Please design the toothed wheel that turns a camera head's yoke. The motor has a 16-tooth HTD 3M pinion, and we need four times its torque: 1.48 N m at the wheel. The belt is 9 mm wide.

Measure down from the underside of the shaft's flange, where the wheel seats. The shaft is 24.04 mm in diameter there. Four evenly spaced M4 screws come through the flange on a 16.5 mm radius and reach 8 mm further; they also hold the yoke, and a push can load each with 200 N. The belt runs from 7.2 to 16.2 mm down.

A fixed cover with a 64 mm round opening surrounds the top 2 mm, and that opening should look closed.

Underneath, a 3 mm hardened pin on a 20 mm radius, midway between two of the screws, must reach 21 mm down to push a stop. A 4 x 3 mm magnet faces down on a 25 mm radius, 132° anticlockwise from the pin seen from above. One per head, 300 a year.

Four times 16 gives 64 teeth and a tip diameter of 60.4 mm. That also suits the cover: the wheel runs inside the 64 mm opening with 1.8 mm all round. I therefore carry the toothed rim up to the flange and make the wheel 17 mm high, though the belt needs only 9.

It is 6061-T6, turned as an oversize blank. The round-bottomed grooves are drilled on the mill, and the rim and tips then milled from both ends.

The 24 mm bore is 0.04 mm smaller than the shaft. Warmed by 130 K it grows by 0.07 mm and drops on. The four M4 threads are 10 mm deep, so the screws hold over 8 mm, two diameters, which is ample for 200 N in aluminium.

The pin's seat is 6 mm deep and leaves 4 mm of a 10 mm pin standing out. The magnet's pocket keeps 1.8 mm of metal to the groove bottoms.

CAD program (FreeCAD, mm):

```python
"""Pan pulley. z = 0 is its underside; its top, at z = 17, seats under the shaft's flange."""

import math

import FreeCAD as App
import Part
from FreeCAD import Vector

M4 = 4
M4_TAP_DRILL = 3.3
LEAD_IN = 0.4
PITCH = 3
BELT_LAND = 0.38
GROOVE_D, GROOVE_DEPTH, TIP_R = 1.9, 1.28, 0.3  # the round groove of ISO 13050 H3M
PAN_TEETH = 64
PAN_PULLEY_Z = 101
PAN_PULLEY_TOP = 118
PAN_PULLEY_BORE = 24
PAN_SCREW_R = 16.5
PAN_SCREW_DEPTH = 10
PIN_SEAT = 2.98
PIN_DRILL = 2.8
PIN_DEPTH = 6
STOP_PIN_R = 20
MAGNET_T = 3
MAGNET_SEAT = 4.1
PAN_MAGNET_R = 25
PAN_SENSOR_ANGLE = 127
PAN_HOME = 265  # the yoke's angle, in degrees, at which the magnet meets its sensor
SIDES = (-1, 1)


def tan(degrees):
    return math.tan(math.radians(degrees))


def polar(r, degrees):
    return Vector(r * math.cos(math.radians(degrees)), r * math.sin(math.radians(degrees)), 0)


def turned(outline):
    """A body about z from its half section (diameter, z)."""
    points = [Vector(d / 2, 0, z) for d, z in outline]
    half = Part.Face(Part.makePolygon(points + points[:1]))
    return half.revolve(Vector(0, 0, 0), Vector(0, 0, 1), 360)


def tool_room(d, core):
    return max(3 * (d - core), 1)


def blind_hole(d, core, depth):
    """A tapped or reamed hole down from z = 0, with room for the tool under it."""
    end = depth + tool_room(d, core)
    return turned([(0, 0), (d, 0), (d, -depth), (core, -depth), (core, -end), (0, -end - core / 2 / tan(59))])


def pitch_radius(teeth):
    return teeth * PITCH / (2 * math.pi)


PAN_SCREWS = [polar(PAN_SCREW_R, 45 + 90 * k) for k in range(4)]
PAN_MAGNET_AT = polar(PAN_MAGNET_R, PAN_SENSOR_ANGLE - PAN_HOME)


def groove_centres(teeth):
    """How far from a wheel's axis the middles of its grooves and of its tip radii lie, and the angle between them."""
    tips = pitch_radius(teeth) - BELT_LAND
    groove, tip, apart = tips - GROOVE_DEPTH + GROOVE_D / 2, tips - TIP_R, GROOVE_D / 2 + TIP_R
    return groove, tip, math.degrees(math.acos((groove**2 + tip**2 - apart**2) / (2 * groove * tip)))


def toothed_profile(teeth):
    """The outline of an HTD 3M wheel, with a tooth on +x."""
    groove, tip, angle = groove_centres(teeth)
    outside = tip + TIP_R
    middle = Vector(groove, 0, 0)
    centres = [polar(tip, s * angle) for s in SIDES]
    flanks = [middle + (c - middle).normalize() * (GROOVE_D / 2) for c in centres]
    crests = [polar(outside, s * angle) for s in SIDES]
    rounds = [c + (a + b - c * 2).normalize() * TIP_R for c, a, b in zip(centres, crests, flanks)]
    # one gap and the land of the tooth after it
    gap = [
        Part.Arc(crests[0], rounds[0], flanks[0]).toShape(),
        Part.Arc(flanks[0], Vector(groove - GROOVE_D / 2, 0, 0), flanks[1]).toShape(),
        Part.Arc(flanks[1], rounds[1], crests[1]).toShape(),
        Part.Arc(crests[1], polar(outside, 180 / teeth), polar(outside, 360 / teeth - angle)).toShape(),
    ]
    edges = []
    for k in range(teeth):
        turn = (180 + 360 * k) / teeth
        edges += [e.rotated(Vector(0, 0, 0), Vector(0, 0, 1), turn) for e in gap]
    return Part.Face(Part.Wire(edges))


def pan_pulley_bore(height):
    """The bore, with a lead-in chamfer at both ends."""
    mouth = PAN_PULLEY_BORE + 2 * LEAD_IN
    return turned([
        (0, 0),
        (mouth, 0),
        (PAN_PULLEY_BORE, LEAD_IN),
        (PAN_PULLEY_BORE, height - LEAD_IN),
        (mouth, height),
        (0, height),
    ])


height = PAN_PULLEY_TOP - PAN_PULLEY_Z
pulley = toothed_profile(PAN_TEETH).extrude(Vector(0, 0, height))
pulley = pulley.cut(pan_pulley_bore(height))

screw_hole = blind_hole(M4, M4_TAP_DRILL, PAN_SCREW_DEPTH)
for at in PAN_SCREWS:
    pulley = pulley.cut(screw_hole.translated(at + Vector(0, 0, height)))

pin_hole = blind_hole(PIN_SEAT, PIN_DRILL, PIN_DEPTH).rotated(Vector(0, 0, 0), Vector(1, 0, 0), 180)
pulley = pulley.cut(pin_hole.translated(Vector(0, STOP_PIN_R, 0)))

pulley = pulley.cut(Part.makeCylinder(MAGNET_SEAT / 2, MAGNET_T, PAN_MAGNET_AT))

result = pulley.removeSplitter()
Part.show(result)
```
